When a 200 A switch opens, steel plates split the arc, and a two-part chute holds them and guides the gas. This is the right half; the two meet in the pole's middle plane. Angles run from straight up toward the door, and radii from the shaft's axis.

- Plates: 15 a pole, 1.5 mm thick, 4.5° apart from 93.5° to 156.5°, radius 63 to 90. They are 20.4 mm wide, plus an ear on each side 1.5 mm high at radius 76 to 86.
- The arm sweeps out to radius 73.3.
- Pole housing: barriers 27 mm apart. The chute sits on two bosses, at (up, toward door) = (−97, 31) and (27, 93) mm, each with a 3.5 mm screw in the middle plane. The barriers reach 135 mm toward the door. Between them, from 32.6 mm above the shaft, a 3 mm wall that reaches as far shuts the way up and keeps gas off the generator's lug.

Gas may leave only upward between the barriers, never toward the door. Arcs touch the inside at up to 3,000 transfers. Plan for 6,000 a year.

The arc burns against this wall, so it is compression-moulded in BMC, which chars a little where a thermoplastic would melt.

The half is 13.3 mm wide, which leaves 0.2 mm to the barrier. Its 3 mm cheek has fifteen grooves, 1.7 mm wide and 1.5 deep, for the plates' ears. The second half traps the plates without further fixings.

A 3 mm crown begins at radius 93, 3 mm outside the plates. Ten Ø4 vents pierce it midway between plates. They lie in the seam, so each half moulds half a hole and needs no side core. The screw holes are split in the same way.

Outside the vents a baffle at radius 102 turns the gas away from the door. The 6 mm duct beneath it is open at its upper end, and a rivet boss shuts the lower one. A second boss stands outside the duct. Both have sunk seats, which keep the rivet heads off the barrier.

The gas leaves the duct upward, but the housing's wall stops it 32.6 mm above the shaft, and from there the room is open only toward the door, 18 mm beyond the barriers' edges. It would also turn down outside the baffle, so a 3 mm floor runs from the baffle's upper end toward the door and ends 1 mm inside those edges.

An insulating hood has to shut the front above this floor. It is asked of the lug shields' designer, and the chute is not to be fitted without it, since the gas would end at the door. The hood lies on the barriers' edges, laps 4 mm over the floor and leads the gas up over the generator's lugs, in place of their shield, to a mouth 85 mm above the shaft. A rib on each barrier's edge carries the barrier on through the channel, so that the poles' gas cannot meet and flash over. Two 2 mm walls and a 10 mm channel take 14 of the 18 mm. Only a tool may free the hood's catches, since without the hood a transfer throws its gas at the door, or at whoever has opened it; the shield's let go by hand, at 30 N. The gas pushes the hood off only where the room is open, on 63 by 34 mm, as above that its push on the two walls cancels out: 13 N at 6 kPa, which is assumed, not measured. The shield's probe holes are lost, so the generator's lugs can be tested only with the hood off. The solenoid's supply must be cut before that, or a transfer could throw hot gas at the tester.

The generator's sensing wires cross there. The pole housing's designer is asked for a notch in the barriers' edges, 5 mm wide and 8 deep, from 38 to 43 mm above the shaft, where the wires pass behind the hood's inner wall.

CAD program (build123d, mm):

```python
"""Right chute half. x (u) points up and y (v) toward the door, both from the shaft's axis.
z runs along the shaft to the right, from the cheek's outer face; the seam, in the pole's middle plane, lies at z = -13.3."""

from math import cos, radians, sin
from build123d import *

POLE_PITCH = 30
BARRIER = 3
DRAFT = 0.6
PLAY = 0.1
ARM_UTILITY = 160
ARM_GENERATOR = 90
SIDE_PLAY = 0.2
CHUTE_ARC, CHUTE_R, CHUTE_WALL = (ARM_GENERATOR + 1, ARM_UTILITY - 1), (71, 96), 3
CHUTE_HALF = (POLE_PITCH - BARRIER) / 2 - SIDE_PLAY
CHUTE_SCREWS = [(-97, 31), (27, CHUTE_R[1] - CHUTE_WALL)]  # u, and v of the seat
CHUTE_SEAT = 10
CHUTE_PAD = 5
CHUTE_HOLE = 4
VENT = 4
VENTS = 10
BAFFLE_R, BAFFLE_ARC = (102, 105), (90, 150)  # the duct under it is open at its upper end, 33 mm inside the barriers' edges
FLOOR_V = 134  # the floor outside the baffle ends 1 mm inside the barriers' edges, under the hood's lip
RIVET = (3, 20)
RIVET_HOLE = 3.2
RIVET_SEAT = 6
RIVET_BOSS = 12
RIVET_AT = [(108.5, 94), (99.5, BAFFLE_ARC[1])]  # radius and angle: one boss stands outside the duct, the other shuts its lower end
PLATES = 15
PLATE_STEP = 4.5
PLATE_T = 1.5
PLATE_EAR = 1.5
PLATE_EAR_R = (76, 86)
CHUTE_MID = (ARM_UTILITY + ARM_GENERATOR) / 2
PLATE_ANGLES = [CHUTE_MID + (k - (PLATES - 1) / 2) * PLATE_STEP for k in range(PLATES)]
UP = (Align.CENTER, Align.CENTER, Align.MIN)
CUT = Mode.SUBTRACT


def polar(radius, angle, aside=0):
    """The point at radius along a ray, and aside to its left."""
    c, s = cos(radians(angle)), sin(radians(angle))
    return radius * c - aside * s, radius * s + aside * c


def frame_at(origin, z, x):
    return Plane(origin=origin, x_dir=x, z_dir=z).location


def outline(points, radius=0):
    """A polygon that faces +z, with rounded corners."""
    turn = sum(a[0] * b[1] - a[1] * b[0] for a, b in zip(points, [*points[1:], points[0]]))
    with BuildSketch() as sketch:
        Polygon(*(points if turn > 0 else points[::-1]), align=None)
        if radius:
            fillet(sketch.vertices(), radius)
    return sketch.sketch


def span(x0, x1, y0, y1, radius=0):
    return outline([(x0, y0), (x1, y0), (x1, y1), (x0, y1)], radius)


def corners(sketch, points):
    return [sketch.vertices().sort_by_distance((*point, 0))[0] for point in points]


def sector(inner, outer, start, end):
    with BuildSketch() as sketch:
        Circle(outer)
        Circle(inner, mode=CUT)
        add(outline([(0, 0), *(polar(2 * outer, start + k * (end - start) / 4) for k in range(5))]), mode=Mode.INTERSECT)
    return sketch.sketch


def facing_door(u, v, w=0):
    """A place in the switch whose z points to the door and whose x points up."""
    return frame_at((u, v, w), (0, 1, 0), (1, 0, 0))


CHUTE_RIVETS = [polar(*at) for at in RIVET_AT]


def make_left_chute_half():
    """Grooves in the cheek hold the arc plates; vents and screw holes lie in the seam. A baffle catches what the vents throw out
    and lets the gas out straight up, into the room between the barriers, where a floor keeps it from turning down outside the baffle.
    A rivet at each of the baffle's ends joins the halves."""
    inner, outer = CHUTE_R
    (low_u, low_v), (top_u, top_v) = CHUTE_SCREWS
    with BuildSketch() as crown:
        add(sector(outer - CHUTE_WALL, outer, 90, ARM_UTILITY + 2))
        add(span(-2 * outer, 0, 0, low_v), mode=CUT)
        add(span(low_u - CHUTE_SEAT / 2, low_u + CHUTE_SEAT / 2 + CHUTE_WALL, low_v, low_v + CHUTE_WALL))
        add(span(0, top_u + CHUTE_SEAT / 2, top_v, outer))
        for u, v in CHUTE_SCREWS:
            add(span(u - CHUTE_SEAT / 2, u + CHUTE_SEAT / 2, v, v + CHUTE_PAD))
            fillet(corners(crown, [(u + s * CHUTE_SEAT / 2, v + CHUTE_PAD) for s in (-1, 1)]), CHUTE_WALL / 2)
    with BuildPart() as half:
        extrude(crown.sketch, CHUTE_HALF, taper=DRAFT)
        extrude(sector(inner, outer - 1, *CHUTE_ARC), CHUTE_WALL, taper=DRAFT)
        extrude(sector(*BAFFLE_R, *BAFFLE_ARC), CHUTE_HALF, taper=DRAFT)
        extrude(span(-1 - CHUTE_WALL, -1, BAFFLE_R[0] + 1, FLOOR_V), CHUTE_HALF, taper=DRAFT)  # the floor
        extrude(sector(outer - 1, BAFFLE_R[0] + 1, *BAFFLE_ARC), CHUTE_WALL)
        with BuildSketch(), Locations(*CHUTE_RIVETS):
            Circle(RIVET_BOSS / 2)
        extrude(amount=CHUTE_HALF, taper=DRAFT)
        with BuildSketch(), Locations(*CHUTE_RIVETS):
            Circle(RIVET_SEAT / 2)
        extrude(amount=CHUTE_HALF - RIVET[1] / 2, taper=DRAFT, mode=CUT)
        with BuildSketch(), Locations(*CHUTE_RIVETS):
            Circle(RIVET_HOLE / 2)
        extrude(amount=CHUTE_HALF, taper=-DRAFT, mode=CUT)
        with BuildSketch(Plane.XY.offset(CHUTE_WALL)):
            with PolarLocations(sum(PLATE_EAR_R) / 2, PLATES, PLATE_ANGLES[0], PLATES * PLATE_STEP):
                Rectangle(PLATE_EAR_R[1] - PLATE_EAR_R[0] + 2 * PLAY, PLATE_T + 2 * PLAY)
        extrude(amount=-PLATE_EAR, mode=CUT)
        with Locations((0, 0, CHUTE_HALF)), PolarLocations(outer, VENTS, CHUTE_MID - (VENTS - 1) / 2 * PLATE_STEP, VENTS * PLATE_STEP):
            Cylinder(VENT / 2, 3 * CHUTE_WALL, rotation=(0, 90, 0), mode=CUT)
        with Locations(*[facing_door(u, v, CHUTE_HALF) for u, v in CHUTE_SCREWS]):
            Cylinder(CHUTE_HOLE / 2, CHUTE_PAD, align=UP, mode=CUT)
    return half.part


with BuildPart() as half:
    add(make_left_chute_half())
    mirror(about=Plane.XY, mode=Mode.REPLACE)

result = half.part
```
